- Upper body of a robot lamp: covers both tracks and carries the head. Datum: floor under the axis; y back, z up (mm).
- Base: meets on a plane at z 41.5 on the axis, falling 6.4° to the front; screws from below at x ±38, y -44 (z 43) and y 48 (z 59). Between the tracks its belly ends at z 55.5, about 101 across, just inside the collar.
- Deck, 99 across: drops in from above onto z 76; three screws at radius 43.5, at 90°, 210° and 330°. The dome's catch, a spring finger in the deck's rim at 0°, needs 0.9 of travel downward and a stop just beyond.
- Dome: rim on the deck at z 78; three lugs, 1.85 high, to radius 50.7, 18°, 12° and 12° wide; locks by 20° clockwise.
- Four front keys, 7.6 across, pitch 9.7, z 69; power indicator over the second, at x -4.85, z 75.5.
- Rear USB socket: z 64.2, ends at y 50.7; plug grip up to 12.35 x 6.5. Charging indicator beside it at x 9.
- Headlamp spigots 15.1 across at x ±33.5, z 43.5, y -65.2.
- Side panels' inner faces at x ±49.6 need backing on top. The panels carry fenders, whose inner faces at x ±53.7 lie just outside the hoods.
- 100 N down on the dome, 15 ahead of the axis. 50,000 a year.

The dome's lock and the deck's seat have to agree in height, so one ABS moulding holds both, with the hoods.

- The collar's lip starts at z 80, which leaves the lugs 0.15 mm of play. Its notches match the lug widths, so the dome fits one way.
- Three brackets carry the deck. The front two take about 45 N each: 45 x 7.4 mm on a rib about 1.5 x 8 gives 21 MPa, half of ABS's yield.
- Each bracket lies under a notch, so the mould reaches its top from above.
- Key holes are about 8.3 across, at least 0.3 clear all round.
- The socket ends short of the wall, so the hull lifts past it. The window is 13 x 7 to let the plug's grip in.
- Four sloped ribs under each hood push the panel outward as the hull goes down, then back its top edge.
- Slides form barrels, key field and charging window.

CAD program (CadQuery, mm):

```python
"""Hull."""

import cadquery as cq
from math import asin, atan2, cos, degrees, hypot, radians, sin, tan

WALL = 2
RIB = 1.2
PLAY = 0.2
DRAFT = 1
LONG_DRAFT = 0.6  # on the hoods' sides, the ribs and the screw holes
SLOPE, LEAN = tan(radians(DRAFT)), tan(radians(LONG_DRAFT))
FAR = 120  # beyond every piece
SCREW_L = 8
PILOT = 2.1
BOSS = 5.5
FRONT_WHEEL = (-35, 28)
SEAM_Z, SEAM_ANGLE = 41.5, 6.4  # the hull meets the base on a plane that falls to the front
TUNNEL_X = 12
SIDE_X = 52
WELL_X, WELLS = 38, ((-44, 43), (48, 59))  # case screws as (y, height of the joint)
HOOD_FRONT_R = 29.5
HOOD_REAR, HOOD_REAR_R = (38, 41.5), 33
HOOD_X, HOOD_EDGE = 53.6, 1
HOOD_LEAD, HOOD_RIB_Y, HOOD_RIB = 0.8, (-40, -24, 26, 54), (4, 3, 8)  # a rib behind the panel: width, depth that bears, whole depth
COLLAR_R, COLLAR_LOW, COLLAR_TOP, COLLAR_EDGE = 52.6, 55, 82, 1
COLLAR_IN, COLLAR_LIP = 50.9, 49.75
COLLAR_SEAM_Z, COLLAR_SEAM_ARC, SEAM_GROOVE = 62, 80, (0.8, 0.3)  # the seam round the key field
DENT_AT, DENT_SIZE, DENT_DEEP = (-25.5, 68), (8, 2.4), 0.5
PILOT_LIGHT_Z, PILOT_LIGHT_D = 75.5, 2.4  # the power indicator's window, over the second key
LAMP_X = 33.5
LAMP_Z = 43.5
BARREL_Y, BARREL_D, BARREL_BORE, BARREL_L, BARREL_BLEND = -65.2, 19, 15.3, 17, 1.2
KEY_Z = 69
KEY_PITCH = 9.7
KEY_R = 54.2
KEY_HOLE = 8.2
KEY_X = [KEY_PITCH * (k - 1.5) for k in range(4)]
PANEL_T = 2.4
TWIST = 20
NOTCH_AT = 90
LUG_ARCS = (18, 12, 12)
STOP_ARC = 4
CATCH_STOP = (4, 1)
DECK_Z = 76
DECK_TOP = DECK_Z + WALL
DECK_SCREW_R = 43.5
BRACKET_H = 8
RELIEF_SLOT = (5, 5)
BOARD_T = 1.6
MAIN_Z = 61
USB_Y = 47.3
USB_SIZE = (8.94, 6.8, 3.16)
USB_WINDOW = (13, 7)  # USB type C: the plug's grip, 12.35 x 6.5 at most, passes through
USB_Z = MAIN_Z + BOARD_T + USB_SIZE[2] / 2
INDICATOR_X, INDICATOR_D = 9, 1.6


def polar(r, angle, centre=(0, 0)):
    return centre[0] + r * cos(radians(angle)), centre[1] + r * sin(radians(angle))


def seam_plane():
    return cq.Plane((0, 0, SEAM_Z), (1, 0, 0), (0, -sin(radians(SEAM_ANGLE)), cos(radians(SEAM_ANGLE))))


def front_place(x, y, z):
    """A place that faces the front."""
    return cq.Location(cq.Plane((x, y, z), (1, 0, 0), (0, -1, 0)))


def hood_outline(inset=0, plane="YZ"):
    """A hood from the side: two arcs and their common tangent, running on below the seam."""
    front, rear = HOOD_FRONT_R - inset, HOOD_REAR_R - inset
    dy, dz = HOOD_REAR[0] - FRONT_WHEEL[0], HOOD_REAR[1] - FRONT_WHEEL[1]
    top = 90 + degrees(atan2(dz, dy) + asin((rear - front) / hypot(dy, dz)))
    return (
        cq.Workplane(plane)
        .moveTo(*polar(rear, 0, HOOD_REAR))
        .threePointArc(polar(rear, top / 2, HOOD_REAR), polar(rear, top, HOOD_REAR))
        .lineTo(*polar(front, top, FRONT_WHEEL))
        .threePointArc(polar(front, (top + 180) / 2, FRONT_WHEEL), polar(front, 180, FRONT_WHEEL))
        .lineTo(HOOD_REAR[0] + rear, FRONT_WHEEL[1])
        .close()
    )


def slab(x0, lean0, x1, lean1):
    """The room between two planes along the robot; a lean of 1 is a draft toward +x going up, -1 toward -x."""
    corners = ((x0, lean0, -20), (x1, lean1, -20), (x1, lean1, FAR), (x0, lean0, FAR))
    points = [(x + lean * LEAN * (z - SEAM_Z), z) for x, lean, z in corners]
    return cq.Workplane("XZ").polyline(points).close().extrude(FAR, both=True)


def across(outline, x0, lean0, x1, lean1):
    """A side outline, drawn across the robot between two drafted planes."""
    return outline.extrude(2 * FAR, both=True).intersect(slab(x0, lean0, x1, lean1))


def post(d, z0, z1, slope=SLOPE):
    """A drafted round body on the z axis: d across at z0, widening toward z1."""
    wide = d / 2 + abs(z1 - z0) * slope
    low, high = (d / 2, wide) if z1 > z0 else (wide, d / 2)
    return cq.Solid.makeCone(low, high, abs(z1 - z0), cq.Vector(0, 0, min(z0, z1)), cq.Vector(0, 0, 1))


def pilot(z0, z1):
    """The drafted hole for a tapping screw, from its mouth at z0 to its floor at z1."""
    return post(PILOT, z0, z1, -LEAN)


def rib(x, y, z0, z1, slope=LEAN):
    """A drafted rib on the z axis: x by y at z0, widening toward z1."""
    more = 2 * abs(z1 - z0) * slope
    return (
        cq.Workplane("XY", origin=(0, 0, z0))
        .rect(x, y)
        .workplane(offset=z1 - z0)
        .rect(x + more, y + more)
        .loft(ruled=True)
        .val()
    )


def ring(points, start=0, arc=360):
    """An (r, z) outline turned about the z axis."""
    body = cq.Workplane("XZ").polyline(points).close().revolve(arc, (0, 0, 0), (0, 1, 0))
    return body.rotate((0, 0, 0), (0, 0, 1), start)


def sector(r0, r1, z0, z1, start, arc):
    """A part of a flat ring about the z axis."""
    return ring([(r0, z0), (r1, z0), (r1, z1), (r0, z1)], start, arc)


def tunnel_top():
    """The room under the collar between the tracks; the collar's edge is bevelled to run on into the belly."""
    r, bevel = COLLAR_R + 0.8, 1.4
    room = ring([(0, SEAM_Z), (r + 0.3, SEAM_Z), (r, COLLAR_LOW + bevel), (r - bevel, COLLAR_LOW), (0, COLLAR_LOW)])
    return room.intersect(slab(-TUNNEL_X - 0.5, 1, TUNNEL_X + 0.5, -1))


def panel_back(z):
    """The x of the right side panel's inner face."""
    return SIDE_X - PANEL_T + (z - SEAM_Z) * LEAN


def hood_room():
    """The room under the right hood; it flares at the outer edge, which leads the hood in behind the fender."""
    outlines = [
        hood_outline(WALL - more, side_place(HOOD_X - HOOD_LEAD + more)).val()
        for more in (-0.3, HOOD_LEAD + 0.3)
    ]
    flare = cq.Workplane(obj=cq.Solid.makeLoft(outlines, True))
    return flare.union(across(hood_outline(WALL), TUNNEL_X - 0.7, 1, FAR / 2, 0))


def hood_rib(y):
    """A rib under the right hood that backs the side panel's top edge; its slope pushes the panel out as the hull goes on."""
    wide, bears, deep = HOOD_RIB
    strip = across(hood_outline(WALL), 0, 0, FAR, 0).intersect(
        cq.Workplane("XY").box(4 * FAR, RIB, 4 * FAR).translate((0, y, 0))
    )
    roof = strip.vertices(">Z").val().Center().z
    sections = []
    for down, less in ((-WALL, 0), (bears, 0), (deep, wide - RIB)):
        z = roof - down
        width = wide - less - 2 * down * SLOPE
        x = panel_back(z) - PLAY / 2 - less - width / 2
        sections.append(cq.Workplane("XY", origin=(x, y, z)).rect(width, RIB - 2 * down * LEAN).val())
    body = cq.Workplane(obj=cq.Solid.makeLoft(sections, True))
    return body.intersect(across(hood_outline(WALL / 2), 0, 0, FAR, 0))


def side_place(x):
    """A side panel and its fender lean with the track's draft."""
    lean = radians(LONG_DRAFT)
    return cq.Plane(
        (x - SEAM_Z * sin(lean), 0, SEAM_Z * (1 - cos(lean))),
        (0, 1, 0),
        (cos(lean), 0, -sin(lean)),
    )


under_lip = COLLAR_TOP - WALL
locked = NOTCH_AT - TWIST

hood = (
    across(hood_outline(), TUNNEL_X, 1, HOOD_X, 1)
    .faces("<X")
    .edges()
    .filter(lambda e: e.BoundingBox().zmax > SEAM_Z + 1)
    .fillet(HOOD_EDGE)
)
barrel = front_place(LAMP_X, BARREL_Y, LAMP_Z)  # the headlamp's barrel blends into the hood
hood = (
    hood.union(post(BARREL_D, 0, -BARREL_L).moved(barrel))
    .edges(
        cq.selectors.BoxSelector(
            (LAMP_X - BARREL_D, BARREL_Y + 0.1, LAMP_Z - BARREL_D),
            (LAMP_X + BARREL_D, 0, LAMP_Z + BARREL_D),
            boundingbox=True,
        )
    )
    .fillet(BARREL_BLEND)
)
bore = cq.Workplane(obj=post(BARREL_BORE, 0, -BARREL_L, -SLOPE).moved(barrel))
hood = hood.cut(bore.cut(across(hood_outline(), 0, 0, FAR, 0)))

hull = cq.Workplane(obj=post(2 * COLLAR_R, COLLAR_TOP, SEAM_Z + 9)).edges(">Z").fillet(COLLAR_EDGE)
hull = hull.union(hood).union(hood.mirror("YZ"))
room = hood_room()
hull = hull.cut(room).cut(room.mirror("YZ"))
hull = hull.cut(post(2 * COLLAR_IN, under_lip, SEAM_Z - 10))
hull = hull.cut(tunnel_top())
hull = hull.cut(cq.Workplane(seam_plane()).rect(4 * FAR, 4 * FAR).extrude(-FAR))
hull = hull.cut(cq.Workplane("XY", origin=(0, 0, under_lip)).circle(COLLAR_LIP).extrude(WALL))

for y, z in WELLS:  # bosses of the case screws
    for x in (-WELL_X, WELL_X):
        at = cq.Location((x, y, 0))
        boss = cq.Workplane(obj=post(BOSS, z, COLLAR_TOP).moved(at))
        hull = hull.union(boss.intersect(across(hood_outline(WALL / 2), -FAR, 0, FAR, 0)))
        hull = hull.cut(pilot(z, z + SCREW_L + 2.5).moved(at))

for y in HOOD_RIB_Y:
    backing = hood_rib(y)
    hull = hull.union(backing).union(backing.mirror("YZ"))

for k, arc in enumerate(LUG_ARCS):  # twist lock: a notch and two end walls
    turn = 120 * k
    hull = hull.cut(
        sector(COLLAR_LIP - 1, COLLAR_IN + 0.1, under_lip, COLLAR_TOP, turn + NOTCH_AT - arc / 2 - 1, arc + 2)
    )
    for start in (locked - arc / 2 - STOP_ARC, NOTCH_AT + arc / 2):
        hull = hull.union(
            sector(COLLAR_LIP + 0.1, COLLAR_IN + 0.5, DECK_TOP - 0.5, under_lip, turn + start, STOP_ARC)
        )

reach = COLLAR_IN - DECK_SCREW_R
for at in cq.Workplane("XY").polarArray(DECK_SCREW_R, NOTCH_AT, 360, 3).vals():  # a bracket for the deck under each notch
    arm = rib(reach, RIB + 0.2, DECK_Z - BRACKET_H, DECK_Z)
    relief = rib(*RELIEF_SLOT, DECK_Z, COLLAR_TOP)
    hull = (
        hull.union(post(BOSS, DECK_Z - BRACKET_H, DECK_Z).moved(at))
        .union(arm.moved(at * cq.Location((reach / 2 + 0.5, 0, 0))))
        .cut(relief.moved(at * cq.Location((reach + 0.3 - RELIEF_SLOT[0] / 2, 0, 0))))
        .cut(pilot(DECK_Z, DECK_Z - BRACKET_H).moved(at))
    )

reach, gap = CATCH_STOP  # a rib under the dome's catch stops it before a finger can break it
stop_x = COLLAR_LIP - 0.05
hull = hull.union(rib(2, RIB, DECK_Z - BRACKET_H, under_lip + 1, 0).moved(cq.Location((stop_x + 1, 0, 0))))
hull = hull.union(
    rib(reach + 1, RIB, DECK_Z - BRACKET_H, DECK_Z - gap, 0).moved(cq.Location((stop_x + 1 - reach / 2, 0, 0)))
)

for x in KEY_X:
    hull = hull.cut(post(KEY_HOLE - 0.1, 0, 10).moved(front_place(x, 6 - COLLAR_IN, KEY_Z)))
hull = hull.cut(post(PILOT_LIGHT_D, 0, 10).moved(front_place(KEY_X[1], 6 - COLLAR_IN, PILOT_LIGHT_Z)))

wide, deep = SEAM_GROOVE  # the key field's seam, along its foot and up both sides
r, first = COLLAR_R + (COLLAR_TOP - COLLAR_SEAM_Z) * SLOPE, 270 - COLLAR_SEAM_ARC / 2
hull = hull.cut(
    ring(
        [(r - deep, COLLAR_SEAM_Z), (r + deep, COLLAR_SEAM_Z - wide), (r + deep, COLLAR_SEAM_Z + wide)],
        first,
        COLLAR_SEAM_ARC,
    )
)
groove = (
    cq.Workplane("XY")
    .polyline([(0.05 - deep, 0), (deep, -wide), (deep, wide)])
    .close()
    .extrude(COLLAR_TOP - COLLAR_SEAM_Z)
    .rotate((0, 0, 0), (0, 1, 0), -DRAFT)
    .translate((r, 0, COLLAR_SEAM_Z))
)
for angle in (first, first + COLLAR_SEAM_ARC):
    hull = hull.cut(groove.rotate((0, 0, 0), (0, 0, 1), angle))

dent = (  # a shallow slot beside the keys
    cq.Workplane("XZ")
    .center(*DENT_AT)
    .slot2D(*DENT_SIZE)
    .extrude(KEY_R)
    .cut(post(2 * (COLLAR_R - DENT_DEEP), COLLAR_TOP, SEAM_Z))
)
hull = hull.cut(dent)

# window of the charging socket and its indicator
socket = cq.Workplane("XZ", origin=(0, USB_Y, USB_Z))
hull = hull.cut(socket.rect(*USB_WINDOW).extrude(-7).edges("|Y").fillet(1.5))
indicator = cq.Workplane("XZ", origin=(INDICATOR_X, USB_Y, USB_Z)).circle(INDICATOR_D / 2).extrude(-7)
hull = hull.cut(indicator)

result = hull
```
